- What it does: closes the cylinder of a pneumatic gripper at 7 bar, stops the piston, seats eight opening springs and meets the customer's plate.
- Datum: joint face with the body, heights upward, angles from one jaw.
- Body: 90 across; seat 64.6 wide, 6 deep, with an O-ring in its wall; M4 threads on a 77 circle, every 60° from 30°; 3 mm pin at radius 40.5, 255°, standing 3 to 3.6 out; air passages at radius 38, 45° and 75°, each with an O-ring 5 x 1.5 sunk in the body's joint face.
- Piston, closed: flat underside at 7, free for a stop between radii 26 and 31. Its 13 mm screw head hangs to -2. Opening air arrives at the wall at 45°.
- Springs: 12.5 outside, at radius 18.8, lower ends at -4, at any angle. Total force 301 to 494 N.
- Plate: 1/4-20 screws on a 79 circle at 60°, 180°, 300°, heads at 33.5, 50.8 long, needing 10 of thread; 3/16 in dowels on a 77 circle at 165°, 345°; 10-32 air ports at radius 38, 45° and 75°.
- Switch cables leave at radius 39.5 under each jaw.
- 600 yearly.

The plate screws leave 50.8 - 33.5 - 10 = 7.3 mm for this part, so the flange is 7 mm thick. That puts 3 mm of metal under the spring seats.

It is turned from 7075 bar, since nearly every feature is round, then drilled, notched and hard anodised. The 64.5 mm rim has a taper that enters the O-ring gently.

Because the springs may stand at any angle, they share one ring groove, 13.4 mm wide, instead of eight pockets. Its 2 mm lead-in gathers their ends. The middle is open to 16 mm for the screw head, which stays 2 mm off the floor.

The piston lands on a ring 1 mm above the rim. Three notches, 9 mm wide, let air under it, one of them at the port.

The M4 heads sink 4.4 mm, below the mounting face. Each air port has an O-ring seat 8 mm wide and 1.15 mm deep.

CAD program (CadQuery, mm):

```python
"""Cap. z = 0 is the mounting face; the joint face, the brief's datum, lies at z = 7."""

import math
import cadquery as cq

unf10_d = 4.83  # No. 10-32 UNF
drill_point = 140
edge_break = 0.3
lead_in = 0.5
seal_lead = 1.2  # length of a taper that enters a seal
body_d = 90
body_r = body_d / 2
jaw_angles = (0, 120, 240)
ledge_angles = (60, 180, 300)
mount_d = 6.8
mount_r = 39.5
switch_r = 39.5
ports = {"open": (45, 9.3), "close": (75, 25)}  # angle and height
passage_r = 38
face_seat_d, face_seat_depth = 8, 1.15  # for O-rings 5 x 1.5
seat_d = 64.6
cap_t, notch_w = 7, 9
rim_d, rim_h = seat_d - 0.1, 6
stop_d, stop_h = 61, 7  # the closed piston rests on this ring
track_w, track_lead, cap_floor = 13.4, 2, 3  # a ring groove seats the springs, and its lead-in gathers them
island_h, head_room_d = 4, 16  # inside that groove, with room for the piston screw's head
vent_w = 9  # notches that let air under the resting piston
vent_angles = [ports["open"][0] + a for a in jaw_angles]
cap_screw_r, cap_screw_angles = 38.5, range(30, 360, 60)
cap_hole_d, cap_sink_d, cap_sink_depth = 4.5, 8, 4.4  # DIN 974-1, for ISO 4762 M4
dowel_d, dowel_angles = 4.76, (165, 345)  # for 3/16 in dowels, on the screws' circle
pin_r, pin_angle = 40.5, 255  # on a circle of its own, so that it enters no other hole where the M4 screws line up
pin_hole_d, pin_drill, pin_chip_room = 3.1, 2.9, 1
pin_cap_depth = 3.6
pocket_r = 18.8


def polar(r, angle, z=0):
    return r * math.cos(math.radians(angle)), r * math.sin(math.radians(angle)), z


def from_below(r, angles):
    """Points on the underside's workplane, where angles run the other way."""
    return [polar(r, -a) for a in angles]


port_angles = [angle for angle, _ in ports.values()]


def point_length(d):
    return d / 2 / math.tan(math.radians(drill_point / 2))


def turned(*profile):
    """The solid of an (r, z) profile."""
    return cq.Workplane("XZ").polyline(profile).close().revolve(360, (0, 0, 0), (0, 1, 0))


def stepped(d, depth, drill, drill_depth, mouth):
    """A chamfered blind hole below z = 0, reamed to d."""
    return turned((0, 0), (d / 2 + mouth, 0), (d / 2, -mouth), (d / 2, -depth), (drill / 2, -depth),
                  (drill / 2, -drill_depth), (0, -drill_depth - point_length(drill)))


rim_z, stop_z, island_z = cap_t + rim_h, cap_t + stop_h, cap_t + island_h
track_in, track_out = pocket_r - track_w / 2, pocket_r + track_w / 2
pin_hole = stepped(pin_hole_d, pin_cap_depth, pin_drill, pin_cap_depth + pin_chip_room, edge_break)

cap = turned((0, 0), (body_r - edge_break, 0), (body_r, edge_break), (body_r, cap_t), (rim_d / 2, cap_t),
             (rim_d / 2, rim_z - seal_lead), (rim_d / 2 - lead_in, rim_z), (stop_d / 2, rim_z),
             (stop_d / 2, stop_z), (track_out + track_lead, stop_z), (track_out, stop_z - track_lead), (track_out, cap_floor),
             (track_in, cap_floor), (track_in, island_z - track_lead), (track_in - track_lead, island_z),
             (head_room_d / 2, island_z), (head_room_d / 2, cap_floor), (0, cap_floor))

# Air notches in the stop ring, cable notches in the edge
vent = cq.Workplane("XY", origin=(0, 0, rim_z)).box(body_r, vent_w, stop_h, centered=(False, True, False))
for angle in vent_angles:
    cap = cap.cut(vent.rotate((0, 0, 0), (0, 0, 1), angle))
cap = cap.cut(
    cq.Workplane("XY")
    .polarArray(body_r, 0, 360, len(jaw_angles))
    .slot2D(2 * (body_r - switch_r) + notch_w, notch_w)
    .extrude(cap_t)
)

underside = cq.Workplane(cq.Plane(origin=(0, 0, 0), xDir=(1, 0, 0), normal=(0, 0, -1)))
cap = (
    cap.copyWorkplane(underside)
    .pushPoints(from_below(mount_r, ledge_angles))
    .hole(mount_d, cap_t)
    .copyWorkplane(underside)
    .pushPoints(from_below(cap_screw_r, cap_screw_angles))
    .cboreHole(cap_hole_d, cap_sink_d, cap_sink_depth, cap_t)
    .copyWorkplane(underside)
    .pushPoints(from_below(cap_screw_r, dowel_angles))
    .cskHole(dowel_d, dowel_d + 2 * edge_break, 90, cap_t)
)
cap = cap.cut(pin_hole.translate(polar(pin_r, pin_angle, cap_t)))

# Manifold ports, 10-32 with O-ring seats
cap = (
    cap.copyWorkplane(underside)
    .pushPoints(from_below(passage_r, port_angles))
    .cboreHole(unf10_d, face_seat_d, face_seat_depth, cap_t)
)

result = cap
```
